A tiller's lifting arm hangs from two of these parts, one on each frame rail. Taking the arm's pivot axis as datum (y forward, z up, in mm), the rail is a 60 mm square tube that starts at y = 160 and fills z -205 to -145; the part goes on its upright inner side. Its inboard face takes a 15 mm pivot plate, which must slide 20 mm along y to adjust belts and has slots for M12 screws centred at (135, -110), (135, -50) and (215, -110), and also the end of a 60 mm square tie tube centred at (230, -60). Beneath that tube the pivot plate's upper edge runs at z = -91. With the lift cylinder at its relief pressure, each part feels 13.7 kN rearward at the height of the pivot axis. The works needs 600 a year, for use in mud and rain.

The force acts 145 mm above the rail's top, so the plate works as an upright cantilever: 13.7 kN × 0.145 m = 2.0 kN m. Its rear edge reaches back to y = 100 for the screws, but only the 110 mm from y 160 to 270 stand on the rail. In 12 mm plate these see 2,000,000 / (12 × 110² / 6) = 83 MPa, which S235 carries.

The foot overlaps the rail from y 160 to 270 and ends at z = -197, inside the rail's flat side, which leaves room for a weld all round. The top, at -22, stands 8 above the tie tube, which leaves room for a bead along the tube's top. The tube itself is welded on its top and its two upright sides only: its underside is at z = -90, 1 above the pivot plate's edge, and a bead there would keep the plate off the lug.

The three screw holes are tapped M12 through the plate. The pivot plate can then be loosened and shifted from one side, with no nuts to hold behind. The outline is laser-cut; the threads are made in a jig.

The model, in build123d:

```python
"""Pivot lug. From the arm's pivot axis, X points forward (the brief's y) and Y up (its z); Z is the thickness.

BEAM_TOP, RAIL_Z and PIVOT are places on the whole machine, with heights from the ground.
"""

import math
from build123d import *

SUB = Mode.SUBTRACT
BEAM_TOP = 160
FRAME_TUBE = (60, 60, 4.5)
RAIL_Z = BEAM_TOP + 1.5 * FRAME_TUBE[1]
PIVOT = (-600, 425)
PIVOT_LUG_T = 12


def line_through(corners, closed=True):
    """A wire through corners (x, y) or (x, y, radius)."""
    points, ends = [Vector(c[0], c[1]) for c in corners], []
    for k, p in enumerate(points):
        r = corners[k][2] if len(corners[k]) > 2 else 0
        a, b = (points[k - 1] - p).normalized(), (points[(k + 1) % len(points)] - p).normalized()
        half = math.radians(a.get_angle(b)) / 2
        ends.append((p + a * r / math.tan(half), p + (a + b).normalized() * (r / math.sin(half) - r), p + b * r / math.tan(half)) if r else (p, None, p))
    edges = []
    for k, (a, mid, b) in enumerate(ends):
        if (k or closed) and (ends[k - 1][2] - a).length > 1e-4:
            edges.append(Edge.make_line(ends[k - 1][2], a))
        if mid:
            edges.append(Edge.make_three_point_arc(a, mid, b))
    return Wire(edges)


def upright(wire):
    face = Face(wire)
    return face if face.normal_at().Z > 0 else -face


def outline(*corners):
    return upright(line_through(corners))


def flat(face, thickness, *holes):
    """A plate of that outline, with holes given as (diameter, points)."""
    with BuildPart() as piece:
        with BuildSketch():
            add(face)
            for d, points in holes:
                with Locations(*[p[:2] for p in points]):
                    Circle(d / 2, mode=SUB)
        extrude(amount=thickness)
    return piece.part


PIVOT_BOLTS = [(135, -110), (135, -50), (215, -110)]

low = RAIL_Z - 22 - PIVOT[1]

result = flat(outline((165, low, 6), (270, low, 6), (270, -22, 12), (100, -22, 15), (100, -145, 20)), PIVOT_LUG_T, (12, PIVOT_BOLTS))
```
